- Carries a drone's flight controller, whose motion sensors must not feel the rotors: 42 Hz in hover.
- Controller: 46 × 86 mm, 18 mm high, 90 g, flat underneath, taped on centrally.
- Below stand four bellows dampers, 14 mm across and 15 mm high, at (±14, ±25) mm from the centre, the longer spacing along the controller. Each has a stiffness of 0.4 N/mm and an M3 thread in its top.
- Every way of bouncing and rocking should stay below 25 Hz.
- Room on the deck: 160 × 150 mm.
- 300 a year.

The dampers' stiffness and places are given, so the tray's mass and spread are what I can tune. I want it heavier and wider than the controller needs: 76 × 100 mm of 3 mm 5052, about 51 g.

With the controller that makes 141 g on 1.6 N/mm, which bounces at √(1,600 / 0.141) / 2π = 17 Hz. The metal outside the dampers adds inertia against rocking, which taken alone comes to 13 Hz about the long axis and 15 Hz about the short one. But the centre of mass lies 16 mm above the dampers' middle, so the tray sways as it rocks. With 0.4 N/mm sideways as well, the faster of these joint modes come to 24 and 22 Hz: below 25, but the first has only 1 Hz to spare.

The controller lies flat across the damper screws, so their heads must vanish. The four holes are countersunk at 90 degrees to 6.72 mm for M3 heads, and 3 mm of sheet still leaves 1.3 mm of straight hole under the cone. A window of 44 × 28 mm lies between the holes. The blank is cut by laser, then drilled and countersunk in a jig.

CAD program (FreeCAD, mm):

```python
"""Controller tray. Floats under the flight controller. Its dampers stand close in and its mass lies far out, which slows its rocking"""

import FreeCAD as App
import Part
from FreeCAD import Vector


def corners(x, y):
    return [(x, y), (-x, y), (-x, -y), (x, -y)]


def rounded_plate(length, width, thickness, radius):
    plate = Part.makeBox(length, width, thickness, Vector(-length / 2, -width / 2, 0))
    uprights = [e for e in plate.Edges if abs(e.CenterOfMass.z - thickness / 2) < 1e-6]
    return plate.makeFillet(radius, uprights)


CLEAR = {3: 3.4, 4: 4.5, 5: 5.5, 6: 6.6}
TRAY_SIZE, TRAY_T, TRAY_DAMPERS, TRAY_WINDOW, TRAY_SINK = (76, 100), 3, corners(14, 25), (44, 28), 6.72  # ISO 10642 M3

tray = rounded_plate(*TRAY_SIZE, TRAY_T, 7)
tray = tray.cut(rounded_plate(*TRAY_WINDOW, TRAY_T, 10))

hole_r, sink_r = CLEAR[3] / 2, TRAY_SINK / 2
sink_depth = sink_r - hole_r  # 90 degree countersink
for x, y in TRAY_DAMPERS:
    tray = tray.cut(Part.makeCylinder(hole_r, TRAY_T, Vector(x, y, 0)))
    tray = tray.cut(Part.makeCone(hole_r, sink_r, sink_depth, Vector(x, y, TRAY_T - sink_depth)))

result = tray.removeSplitter()
Part.show(result)
```
